60,000 a year: the piece that closes a servo motor's housing, carries the rear bearing and bears the encoder. Zero is the joint with the housing, rearward positive; x is across, y up.

- Housing: bore 75.4; outline 80 square with corners cut 14 deep; M3 threads at (35.7, 21.7) and every 90 degrees for this part.
- Cover: seats at 4 with a 73 x 1.5 O-ring round a step; its M3 screws pass through at (-35.2, 21) and every 90 degrees.
- Bearing: 32 across, -8 to 1, free to slide but not to creep round. A wave washer behind it needs 2 and pushes with 89 N. Radial load 258 N.
- Encoder carrier: seats at 6.5, in a 20 bore, with M3 screws at x = ±26.
- Earth terminal, 6 across: comes from inside and is screwed to the rear face.
- A phase plug reaches to 1.8 near radius 28.

Both joints must keep out water jets at 100 C.

Bearing and encoder must share one axis, so both seats are turned in one casting. A380 is die-cast for the volume, and it also earths the frame.

A register 75.36 across and 4.5 long centres the shield in the housing, with the O-ring in a groove round it. The bearing's seat is 32.01, so the ring slides. A groove of 34.4 in that seat holds an O-ring whose friction stops creep. The floor lies at 3, which leaves the wave washer its 2.

The web is 3.5 thick and begins at 3, clear of the phase plug by 1.2. Its rear part stands out 2.5 as a deck 73 across, with the cover's O-ring round it. The shield's own screws are countersunk and lie outside that ring, so they open no path into the encoder. A 7 mm hole lets the earth terminal through to its own M3 boss, and two more bosses take the carrier.

CAD program (CadQuery, mm):

```python
"""Rear shield."""

from math import cos, radians, sin, tan
import cadquery as cq

FRAME = 80
CHANNEL, CHANNEL_R, EDGE_R = 14, 7.5, 1.5
STOCK = 0.4  # on machined faces of the castings
LEAD_IN = 0.4
COVER_SCREW_AT = (-35.2, 21)
SHIELD_SCREW_AT = (35.7, 21.7)  # outside the cover's O-ring
M3_CLEAR = 3.4
HOUSING_L = 75
REGISTER_D = 75.4
REAR_BEARING, REAR_BEARING_Z = (15, 32, 9), 67  # 6002
WAVE_H = 2
SHIELD_T = 4
REGISTER_L, REGISTER_ID, O_RING, O_GROOVE = 4.5, 69, (73, 1.5), (73.1, 2, -3.2)  # groove: root, width, start
DECK_D, DECK_H, WEB_T = O_RING[0], 2.5, 3.5
REAR_BOSS_D, PILOT_D, SHIELD_BOSS_R, EARTH_ANGLE = 39, 20, 26, 30
EARTH_WAY_R, EARTH_WAY_ANGLE, EARTH_WAY_D = 26.5, 72, 7  # lets the earth lug through to the deck
SINK_D = 6.8
CREEP_GROOVE = (34.4, 2, -4.5)
DECK_Z = SHIELD_T + DECK_H
REAR_FLOOR = REAR_BEARING_Z + REAR_BEARING[2] + WAVE_H - HOUSING_L
REAR_BOSS_END = REAR_BEARING_Z - HOUSING_L - 0.5


def polar(r, angle):
    return r * cos(radians(angle)), r * sin(radians(angle))


def turned(point, angle):
    x, y = point
    return x * cos(radians(angle)) - y * sin(radians(angle)), x * sin(radians(angle)) + y * cos(radians(angle))


COVER_SCREWS, SHIELD_SCREWS = [[turned(at, 90 * k) for k in range(4)] for at in (COVER_SCREW_AT, SHIELD_SCREW_AT)]
CARRIER_SCREWS = [(SHIELD_BOSS_R, 0), (-SHIELD_BOSS_R, 0)]
EARTH_STUD = polar(SHIELD_BOSS_R, EARTH_ANGLE)
EARTH_WAY = polar(EARTH_WAY_R, EARTH_WAY_ANGLE)


def half_section(corners, rounds=None):
    """Half section of a round piece from its (diameter, z) corners; rounds gives some of them a radius."""
    points = [(d / 2, z) for d, z in corners]
    section = cq.Sketch().polygon([*points, points[0]])
    for k, r in (rounds or {}).items():
        section = section.vertices(cq.selectors.NearestToPointSelector((*points[k], 0))).fillet(r).reset()
    return cq.Workplane("XZ").placeSketch(section)


def body_outline():
    """The body's square with its four corner channels."""
    return (
        cq.Sketch()
        .rect(FRAME, FRAME)
        .rarray(FRAME, FRAME, 2, 2)
        .rect(2 * CHANNEL, 2 * CHANNEL, mode="s")
        .reset()
        .vertices("not (>X or <X or >Y or <Y)")
        .fillet(CHANNEL_R)
        .reset()
        .vertices(">X or <X or >Y or <Y")
        .fillet(EDGE_R)
        .reset()
    )


REGISTER_PROFILE = [(REGISTER_D - 0.04 - 2 * LEAD_IN, -REGISTER_L), (REGISTER_D - 0.04, LEAD_IN - REGISTER_L), (REGISTER_D - 0.04, 0)]
DECK_PROFILE = [(DECK_D - 2 * LEAD_IN, DECK_Z), (DECK_D, DECK_Z - LEAD_IN), (DECK_D, SHIELD_T)]
REAR_SEAT = [(REAR_BEARING[1] + 2 * LEAD_IN, REAR_BOSS_END), (REAR_BEARING[1] + 0.01, REAR_BOSS_END + LEAD_IN), (REAR_BEARING[1] + 0.01, REAR_FLOOR),
             (PILOT_D, REAR_FLOOR), (PILOT_D, DECK_Z)]


def shield_casting():
    web, top, ring, boss = DECK_Z - WEB_T, DECK_Z + STOCK, -REGISTER_L - STOCK, REAR_BOSS_END - STOCK
    wide = REAR_BOSS_D + 2 * (web - boss) * tan(radians(2))
    casting = (
        cq.Workplane("XY", origin=(0, 0, -STOCK))
        .placeSketch(body_outline())
        .extrude(SHIELD_T + 2 * STOCK, taper=1)
        .union(half_section([(0, top), (DECK_D + 0.8, top), (DECK_D + 1.2, SHIELD_T), (REGISTER_D + 1.2, 0), (REGISTER_D + 0.8, ring), (0, ring)]).revolve())
        .union(cq.Workplane("XY", origin=(0, 0, boss)).circle(REAR_BOSS_D / 2).extrude(ring - boss, taper=-2))
        .cut(half_section([(REAR_BOSS_D, boss), (wide, web), (REGISTER_ID - 5, web), (REGISTER_ID - 0.5, 0), (REGISTER_ID, ring), (REGISTER_ID, boss)], {1: 1.5, 2: 1.5, 3: 1.5}).revolve())
        .cut(half_section([(0, boss), (REAR_BEARING[1] - 0.6, boss), (REAR_BEARING[1] - 1.6, REAR_FLOOR - STOCK), (PILOT_D - 0.6, REAR_FLOOR - STOCK), (PILOT_D - 1.2, top), (0, top)], {2: 0.8}).revolve())
    )
    # Bosses for the encoder carrier and the earth lug
    cone = cq.Solid.makeCone(3.3, 3.7, web + 1)
    bosses = cq.Workplane("XY").pushPoints([*CARRIER_SCREWS, EARTH_STUD]).eachpoint(lambda loc: cone.moved(loc))
    return casting.union(bosses)


root, width, start = O_GROOVE
shield = (
    shield_casting()
    .cut(half_section([(0, REAR_BOSS_END - 1), (2 * FRAME, REAR_BOSS_END - 1), (2 * FRAME, 0), *REGISTER_PROFILE[::-1], (REAR_BOSS_D + 4, -REGISTER_L), (REAR_BOSS_D + 4, REAR_BOSS_END),
                       *REAR_SEAT, *DECK_PROFILE, (2 * FRAME, SHIELD_T), (2 * FRAME, DECK_Z + 1), (0, DECK_Z + 1)]).revolve())
    .cut(half_section([(root, start), (FRAME, start), (FRAME, start + width), (root, start + width)]).revolve())
    .cut(cq.Workplane("XY", origin=(0, 0, CREEP_GROOVE[2])).circle(CREEP_GROOVE[0] / 2).extrude(CREEP_GROOVE[1]))
    .copyWorkplane(cq.Workplane("XY", origin=(0, 0, SHIELD_T)))
    .pushPoints(SHIELD_SCREWS)
    .cskHole(M3_CLEAR, SINK_D, 90)
    .copyWorkplane(cq.Workplane("XY", origin=(0, 0, DECK_Z)))
    .pushPoints(COVER_SCREWS)
    .hole(M3_CLEAR)
    .pushPoints([*CARRIER_SCREWS, EARTH_STUD])
    .hole(3)
    .pushPoints([EARTH_WAY])
    .cskHole(EARTH_WAY_D, EARTH_WAY_D + 2 * LEAD_IN, 90, depth=WEB_T + 1)
)

result = shield
```
